- Three of these tie the left and right track frames of a 916 kg crawler together and carry its deck.
- Datum: the machine's centre line.
- The track frames' inner plates face each other at ±315 mm. The tracks' own middles run at ±385 mm.
- Deck uprights, 40 mm square, stand on top at ±260 mm.
- A battery pack of about 60 kg hangs from the front two, on M8 bolts from below at ±180 mm.
- The pack's blocks are 223 mm long and stand between those two members, whose axes are 290 mm apart.
- Worst case: one track's whole load, 4.5 kN, comes in through one member.
- Outdoors, in mud.
- 900 a year.

Bending decides the section. The ground pushes up at 385 mm and the deck bears down at 260, so 4.5 kN × 125 mm = 562 N m runs along the member.

A 60 × 60 × 3 mm box has a section modulus of about 12,000 mm³, which gives 47 MPa, and about 54 at the bolt holes. That leaves room for shocks. A closed box also resists the twist when one track climbs. Its width leaves 230 mm between the front pair for the 223 mm blocks.

I saw it square to 630 mm, to fit between the plates, where it is welded. Two 11 mm holes in the lower wall take M8 rivet nuts, since no spanner reaches inside. All three are drilled alike, so the rear one has two idle holes, and the welder cannot pick the wrong piece.

The part in OpenSCAD (millimetres):

```openscad
// Cross member, drawn along z with z = 0 on the machine's centre line; +x points down.

$fn = 96;

SIDES = [-1, 1];  // left, right
RIVET_NUT_D = 11;
TRACK_Y = 385;
PLATE_SPAN = 124;
INNER_T = 8;  // the cross members bend the inner plate
ROCKER_IN = PLATE_SPAN / 2 + INNER_T;
INNER_Y = TRACK_Y - ROCKER_IN;
CROSS_W = 60;
CROSS_WALL = 3;
TRAY_BOLT_Y = 180;
eps = 0.01;

module oblong(w, h, r) {
    offset(r = r)
        square([w - 2 * r, h - 2 * r], center = true);
}

// Rectangular hollow section along z, about its middle.
module box_tube(w, h, wall, length) {
    difference() {
        linear_extrude(height = length, center = true)
            oblong(w, h, 1.5 * wall);
        linear_extrude(height = length + 2 * eps, center = true)
            oblong(w - 2 * wall, h - 2 * wall, 0.5 * wall);
    }
}

module cross_member() {
    difference() {
        box_tube(CROSS_W, CROSS_W, CROSS_WALL, 2 * INNER_Y);
        for (s = SIDES)
            translate([0, 0, s * TRAY_BOLT_Y])
                rotate([0, 90, 0])
                    cylinder(d = RIVET_NUT_D, h = CROSS_W);
    }
}

cross_member();
```
